- Job: keeps a sweeper's battery from sliding forward or back on the chassis. Two stops stand in front of it and two behind, 150 mm to each side of the middle.
- Battery: steel case 170 mm long, 480 mm wide and 235 mm high, 26 kg. It is lowered in and lifted out from above by hand. A strap already holds it down.
- Chassis: flat 6 mm steel plate under the battery.
- Worst load: the machine runs into a wall at 0.6 m/s and stops within 10 mm. That is 18 m/s², or 234 N on each of two stops.
- Room: 32 mm between battery and the next part in front. Each stop stands 1 mm from the battery's case.
- Yearly need: 2,400.

A small upright plate is enough, because the strap takes all lifting. It is 50 mm wide and 25 mm high, laser-cut from the same 6 mm S235 sheet as the chassis and welded on edge.

If the battery's case bears only on the top edge, the root bends with 234 N × 25 mm. Its section modulus is 50 × 6² / 6 = 300 mm³, so the stress is 20 MPa.

The weld runs only along the side away from the battery, because a bead on the near side would fill the 1 mm gap and keep the case from going down. With a throat of 3 mm, this one bead has a section modulus of 50 × 3² / 6 = 75 mm³ and bends at 78 MPa, a third of the yield strength of S235.

A height of 25 mm catches the case well above its bottom edge, yet the battery has only that far to rise before it is free. The two top corners are rounded to 6 mm, because hands and cables pass here when the battery is changed. The rounding alone leaves the laser-cut edges sharp, so the plate is tumbled before it is welded, which takes off the burrs and blunts every edge. At 58 g it is small enough to be tumbled in bulk, and needs no drawn chamfer.

CAD program (FreeCAD, mm):

```python
"""Battery stop, drawn lying flat: the origin is the middle of its welded edge, Y runs up its height and Z through its thickness."""

import FreeCAD as App
import Part
from FreeCAD import Vector

DECK_T = 6

piece = Part.makeBox(50, 25, DECK_T, Vector(-25, 0, 0))
corners = [e for e in piece.Edges if abs(e.CenterOfMass.x) > 24.9 and e.CenterOfMass.y > 24.9]
piece = piece.makeFillet(6, corners)

result = piece  # tumbled before welding, which blunts its cut edges
Part.show(result)
```
